Please design the base of a rotary pipette stand. It stands on the bench, holds a fixed post, carries the rotor and catches the drips. Heights are from the bench.

- Post: 19 mm polypropylene tube. Its foot tapers 1 in 20 on the diameter, from 19 mm down to 18 mm at the end, which sits at 7.5 mm. It is pushed in and pulled out by hand, and needs 3 mm of room to go deeper.
- Rotor: its hub has a 20 mm hole and a flat end, 24 mm across, that turns on your part at 30.5 mm. Beyond the hub nothing hangs below 34 mm.
- Load: 21.4 N down, turning with at most 130 N mm; 42 N when a hand leans on the rotor.
- Drips: 20 ml, falling up to 80 mm from the axis, held until poured off.

Stay within 260 mm across. Washed in bleach and ethanol, autoclaved at 121 °C; 20,000 a year.

The base has to be a bearing, a socket and a drip catcher at once, so I mould it in one piece from polypropylene, which takes the washes and the autoclave.

A cone falls from the central boss to a bead at the rim. The bead stands 3 mm above the cone's foot, and at 230 mm across the gutter holds 22 ml on a level bench.

The rotor turns on a ring only 20 to 22 mm across: 21.4 N × 0.3 × 10.5 mm = 67 N mm, half the limit.

The socket repeats the post's taper, 0.03 mm tighter, and grips over 17 mm. It runs 3 mm deeper than the post's end. A 6 mm hole in its floor lets wash water out and takes the moulding sprue away.

The boss ends 2.5 mm above the bench, so eight ribs help the cone carry its load to the skirt. They are at most 1.5 mm thick under a cone of about 2.4 mm, to limit sink marks on the upper face.

CAD program (CadQuery, mm):

```python
"""Base."""

from math import radians, tan
import cadquery as cq

HEIGHT = 465
DRAFT = tan(radians(1))
WALL = 2
EDGE = 0.3
TAPER, TAPER_L = 1 / 20, 20  # on the diameter
POST_PRESS = 0.03
DRAW = 3  # room for a tube to go deeper, which takes up scatter and creep
POST_D, POST_L = 19, 456.5
PLUG_HEAD = 1
BASE_D, BASE_WALL = 230, 2.5
BEAD_TOP, BEAD_W, BEAD_R = 10, 4, 1.5
CONE_FOOT, CONE_TOP = 7, 20
BOSS_D, BOSS_TOP = 25, 30.5
THRUST_D, BOSS_CHAMFER = 22, 2
MOUTH_D, MOUTH_L = 20, 6
ROOT_R, UNDER_R = 0.5, 0.8
POST_Z = HEIGHT - PLUG_HEAD - POST_L
SOCKET_FLOOR = POST_Z - DRAW
VENT_D = 6  # vents the post, and drains the empty socket after washing
RIBS, RIB_W, RIB_DRAFT, RIB_Z = 8, 1.5, 0.5, SOCKET_FLOOR - WALL


def corners(a, b):
    """Selects the sketch's vertices at these points."""
    return cq.selectors.NearestToPointSelector((*a, 0)) + cq.selectors.NearestToPointSelector((*b, 0))


def taper_r(d, z):
    """The radius of a tube's taper, z from its end."""
    return (d - (TAPER_L - z) * TAPER) / 2


def socket(d, floor, mouth):
    """The room for a tube whose end lies at z = 0."""
    return (
        cq.Workplane("XZ")
        .polyline([(0, floor), (taper_r(d, floor), floor), (taper_r(d, mouth), mouth), (0, mouth)])
        .close()
        .revolve(360, (0, 0, 0), (0, 1, 0))
    )


r, boss = BASE_D / 2, BOSS_D / 2
cone = [(r - BEAD_W, CONE_FOOT), (boss, CONE_TOP)]
bead = [(r - BEAD_TOP * DRAFT, BEAD_TOP), (r - BEAD_W + EDGE, BEAD_TOP)]
under = [(boss, CONE_TOP - BASE_WALL), (r - WALL - CONE_FOOT * DRAFT, CONE_FOOT - BASE_WALL)]
neck, step = BOSS_TOP - BOSS_CHAMFER, BOSS_TOP - MOUTH_L

# Radial ribs from socket to skirt, trimmed to the cone
above = (
    cq.Workplane("XZ")
    .polyline([(0, CONE_TOP), (r, CONE_FOOT - WALL), (r, BOSS_TOP), (0, BOSS_TOP)])
    .close()
    .revolve(360, (0, 0, 0), (0, 1, 0))
)
ribs = (
    cq.Workplane(cq.Plane((0, 0, CONE_TOP), (1, 0, 0), (0, 0, -1)))
    .polarArray((r + boss - BASE_WALL) / 2, 0, 360, RIBS)
    .rect(r - boss, RIB_W)
    .extrude(CONE_TOP - RIB_Z, taper=RIB_DRAFT)
    .cut(above)
)

# Cone with skirt, drip bead and boss
outline = [
    (0, RIB_Z), (boss - CONE_TOP * DRAFT, RIB_Z), *under, (r - WALL, 0), (r, 0), *bead, *cone,
    (boss - (neck - CONE_TOP) * DRAFT, neck), (THRUST_D / 2, BOSS_TOP), (MOUTH_D / 2, BOSS_TOP),
    (MOUTH_D / 2 - MOUTH_L * DRAFT, step), (0, step),
]
section = (
    cq.Sketch()
    .polygon([*outline, outline[0]])
    .vertices(corners(*bead)).fillet(BEAD_R).reset()
    .vertices(corners(*cone)).fillet(ROOT_R).reset()
    .vertices(corners(*under)).fillet(UNDER_R).reset()
)
base = (
    cq.Workplane("XZ")
    .placeSketch(section)
    .revolve(360, (0, 0, 0), (0, 1, 0))
    .union(ribs)
    .cut(socket(POST_D - POST_PRESS, -DRAW, step - POST_Z).translate((0, 0, POST_Z)))
    .cut(cq.Workplane("XY").circle(VENT_D / 2).extrude(POST_Z))
)

result = base
```
